- Job: let a detector sense whether a buried 8.3 kV conductor is live, without touching it. Coupling to the conductor must be at least 1 pF.
- Distances run outward from the cable axis, along this piece's own axis, which is square to it.
- Live side: a 24 mm cylinder on the cable axis. Insulating EPDM (permittivity about 2.8) is moulded over it and round this piece, out to 22.4 mm. Allow 17 kV/mm at 95 kV impulse.
- Surround: an earthed wall of 26 mm bore, which the piece must not touch.
- Outer end: at 26 mm. A mould pin, 8 mm across and 4 mm long, centres the piece here; the detector's tip later goes in the same place.
- Earthing cap: rubber, with a 17.6 mm socket and a 16.6 mm lip at 23.9 to 24.3 mm that snaps on. Removal takes up to 120 N (estimate).
- Cable at 90 °C; flooding.
- 200,000 a year.

The 1 pF coupling sets the plate's size. At 22 mm across it has 380 mm² at a mean gap of about 8.6 mm: 0.00885 × 2.8 × 380 / 8.6 = 1.1 pF, still to be tested. A 20 mm plate would give about 0.9 pF. The rim keeps 2 mm of rubber to the earthed wall.

The plate's face lies at 19.2 mm, which puts the impulse field on the live cylinder at about 95 / (12 × ln(19.2/12)) = 16.8 kV/mm, just inside the limit. The 1.6 mm plate has 0.75 mm edge radii, because a sharp rim would concentrate the field.

The plate overhangs the 16 mm stud by 3 mm, so the cap's 120 N pull spreads over 179 mm² of rubber: 0.7 MPa. An 18 mm barb with a square flank holds the cap's lip. Its end tapers to 16.6 mm, the lip's own bore, so the cap starts on freely.

Brass C260 conducts, does not rust and is ductile enough to cold-head from wire; the groove behind the barb is then rolled.

The model, in CadQuery:

```python
"""Test electrode."""

import cadquery as cq

CAP_CATCH = 0.7
PLATE_R, PLATE_Y, PLATE_T, PLATE_EDGE = 11, -19.2, 1.6, 0.75
STUD_R, STUD_Y, BARB_R, BARB_Y, BARB_LAND = 8, -26, 9, -24.8, 0.3
LOCATOR_D, LOCATOR_DEPTH = 8, 4  # takes the mould's locating pin, and the detector's tip


def electrode_body():
    under = PLATE_Y - PLATE_T
    return (
        cq.Workplane("XY")
        .moveTo(0, PLATE_Y)
        .lineTo(PLATE_R - PLATE_EDGE, PLATE_Y)
        .tangentArcPoint((PLATE_R, PLATE_Y - PLATE_EDGE), relative=False)
        .lineTo(PLATE_R, under + PLATE_EDGE)
        .tangentArcPoint((PLATE_R - PLATE_EDGE, under), relative=False)
        .lineTo(STUD_R, under)
        .lineTo(STUD_R, BARB_Y)
        .lineTo(BARB_R, BARB_Y)
        .lineTo(BARB_R, BARB_Y - BARB_LAND)
        .lineTo(BARB_R - CAP_CATCH, STUD_Y)
        .lineTo(0, STUD_Y)
        .close()
        .revolve(360, (0, 0, 0), (0, 1, 0))
    )


electrode = electrode_body().faces("<Y").workplane().hole(LOCATOR_D, LOCATOR_DEPTH)

result = electrode
```
